When our robot backs into its dock, sprung contacts press on two metal faces in its rear skirt and charge it at 48 V and 28 A. You are designing one of those faces; the yearly need is 1,000.

Datum: the middle of its two fixing screws. It lies on an insulating block and is held down by two M5 screws, 24 mm apart across the robot. The skirt's outer surface is 47 mm behind the datum. The window there is 46 mm wide and 26 mm high, centred on the contact. Rubber safety edges above and below stand at least 12 mm out of the skirt, and they must touch an obstacle first. The other contact's centre is 60 mm to the side.

The charging cable ends in an M8 ring lug and arrives from the front. Expect dust, and several dockings a day.

The current is no problem: even at the screw holes there are 580 mm² of metal for 28 A. The size comes from the target that the dock has to hit and from the screws.

I saw it from 40 x 20 mm brass bar, which conducts well and cuts cleanly, and nickel-plate it against tarnish. In the window that leaves 3 mm all round, and 20 mm to the other contact.

The bar is 78 mm long. Its face stands 8 mm out of the skirt, so the dock can reach it, yet stays behind the safety edges. Two 5.5 mm holes take the fixing screws.

The cable lug is screwed to the front end, into an M8 thread 16 mm deep that stops short of the two fixing screws. The lug bears flat on the brass, so the current doesn't have to pass through a steel screw.

The part in build123d (millimetres):

```python
"""Charge contact."""

import math
from build123d import *

PITCH = {3: 0.5, 4: 0.7, 5: 0.8, 6: 1, 8: 1.25, 10: 1.5, 12: 1.75}  # ISO 261 coarse
CLEAR = {3: 3.4, 4: 4.5, 5: 5.5, 6: 6.6, 8: 9, 10: 11, 12: 13.5, 14: 15.5}  # ISO 273 medium
CONTACT, CONTACT_X, CONTACT_SCREWS = (40, 20), (-55, 23), [(0, -12), (0, 12)]  # its face stands 8 out of the skirt, between the safety edges
UP = (0, 0, 1)
FORE = (1, 0, 0)
FAR = (0, 1, 0)
CUT = Mode.SUBTRACT


def spot(axis, w, u, v):
    """The point at w along the axis; u and v are the two other coordinates, in the order x, y, z."""
    return {"x": (w, u, v), "y": (u, w, v), "z": (u, v, w)}[axis]


def at(x=0, y=0, z=0, way=UP, side=None):
    """A place whose own z points the given way, and its own x to the given side."""
    return Location(Plane((x, y, z), x_dir=side or (FAR if abs(way[0]) == 1 else FORE), z_dir=way))


def block(x0, x1, y0, y1, z0, z1, mode=Mode.ADD):
    with Locations(((x0 + x1) / 2, (y0 + y1) / 2, (z0 + z1) / 2)):
        Box(abs(x1 - x0), abs(y1 - y0), abs(z1 - z0), mode=mode)


def boss(d, a, b, points=((0, 0),), axis="z", mode=Mode.ADD):
    with Locations(*[at(*spot(axis, (a + b) / 2, *p), {"x": FORE, "y": FAR, "z": UP}[axis]) for p in points]):
        Cylinder(d / 2, abs(b - a), mode=mode)


def bore(d, a, b, points=((0, 0),), axis="z"):
    boss(d, a, b, points, axis, CUT)


def blind_tap(d, a, b, points=((0, 0),), axis="z"):
    """A thread from a to b, drilled three pitches deeper."""
    bore(d, a, b, points, axis)
    bore(round(d - PITCH[d] + 0.01, 1), a, b + math.copysign(3 * PITCH[d], b - a), points, axis)


(width, height), (face, back) = CONTACT, CONTACT_X
with BuildPart() as contact:  # its cable lug is screwed straight onto the brass
    block(face, back, -width / 2, width / 2, -height / 2, height / 2)
    bore(CLEAR[5], -height, height, CONTACT_SCREWS)
    blind_tap(8, back, back - 16, axis="x")

result = contact.part
```
